Lay out and design the tray for a mobile robot's power electronics. It lies in a bay 287 x 556 mm on four rubber mounts with M6 threads, on a grid of 220 x 380, and comes out through a short side.

It carries (length x width; screws M4 on the length plus 14):
- three servo drives, 170 x 80, finned lengthwise
- fuse block 150 x 30, bus bar 150 x 26, brake chopper 150 x 36
- two converters, 76 x 60
- a circuit board 160 x 100, with M3 holes on 150 x 90

Two 80 mm fans blow in through one long wall, 48 mm either side of its middle. The units weigh 3.5 kg together and are screwed down from above; nobody can hold a nut underneath. The bay is dry, and the units give off heat. We build 150 robots a year.

All the units fit in one column if they lie across the tray. Three drives, three narrow blocks, a pair of converters side by side and the board add up to 492 mm, so a tray of 256 x 540 mm holds them with gaps and still slides out of the bay.

Lying across, the drives' fins run with the air from the fans. Two drives are centred 42 mm either side of the middle, almost in line with the fans, and the third is next to them.

The tray is flat 3 mm aluminium 5052, laser-cut; it is light and spreads heat. On mounts 380 mm apart it sags less than 1 mm under its own weight and the units'.

Holes of 5.4 mm take clinched M4 nuts, so each unit is fixed from above. Four 4.2 mm holes take pressed-in standoffs for the board. The mounts' holes are 7 mm, which lets M6 screws find rubber mounts that stand slightly off.

The part in build123d (millimetres):

```python
"""Power tray."""

from build123d import *

SHEET = 3
THICK = 8
WIDE = {4: 4.8, 6: 7, 8: 10}  # ISO 273 coarse, for holes that meet a weldment
CLINCH_HOLE = {4: 5.4, 5: 6.4, 6: 8.7, 8: 10.5}
STANDOFF_HOLE = 4.2
POWER_TRAY = (256, 540)
POWER_FEET = (220, 380)
IO_HOLES = (150, 90)
IO_AT = (0, -212)
EAR = 14
UNITS = {"Servo drive": (170, 80, 45, 7), "Fuse block": (150, 30, 32, 6), "Bus bar": (150, 26, 24, 6), "Brake chopper": (150, 36, 40, 2),
         "Converter 24 V": (76, 60, 36, 3), "Converter 12 V": (76, 60, 36, 4),
         "Computer": (190, 120, 50, 10), "Ethernet switch": (100, 60, 30, 5), "Safety controller": (140, 70, 50, 9), "Sonar unit": (64, 96, 42, 4), "Buzzer": (36, 36, 24, 1),
         "Main fuse": (80, 30, 26, 2), "Contactor": (66, 54, 48, 3), "Precharge resistor": (60, 22, 16, 2), "Service fuse": (50, 22, 20, 2),
         "Charge fuse": (80, 30, 26, 2), "Charge diode": (80, 40, 26, 3)}
POWER_UNITS = [("Servo drive", 10, -42, 0), ("Servo drive", 10, 42, 0), ("Servo drive", 10, 126, 0), ("Fuse block", 0, 186, 0), ("Bus bar", 0, 217, 0), ("Brake chopper", 0, 251, 0),
               ("Converter 24 V", -58, -120, 0), ("Converter 12 V", 58, -120, 0)]


def grid(width, height):
    """The corners of a rectangle about the origin."""
    return [(i * width / 2, j * height / 2) for i in (-1, 1) for j in (-1, 1)]


def holes(plane, spots, d, reach=THICK):
    """Round holes through what lies within reach of the plane."""
    with Locations(plane), Locations(*spots):
        Cylinder(d / 2, 2 * reach, mode=Mode.SUBTRACT)


def slab(size, t, radius=0, z=0):
    """A rectangular plate or block on the plane at height z."""
    with BuildSketch(Plane.XY.offset(z)) as sketch:
        RectangleRounded(*size, radius) if radius else Rectangle(*size)
    extrude(sketch.sketch, amount=t)


def unit_screws(layout):
    """Where the units of one tray are screwed down."""
    spots = [Pos(x, y, 0) * Rot(0, 0, angle) * Pos(s * (UNITS[name][0] + EAR) / 2, 0, 0) for name, x, y, angle in layout for s in (-1, 1)]
    return [(p.position.X, p.position.Y) for p in spots]


IO_SPOTS = [(IO_AT[0] + x, IO_AT[1] + y) for x, y in grid(*IO_HOLES)]

with BuildPart() as tray:
    slab(POWER_TRAY, SHEET, 10)
    holes(Plane.XY, grid(*POWER_FEET), WIDE[6])
    holes(Plane.XY, unit_screws(POWER_UNITS), CLINCH_HOLE[4])
    holes(Plane.XY, IO_SPOTS, STANDOFF_HOLE)

result = tray.part
```
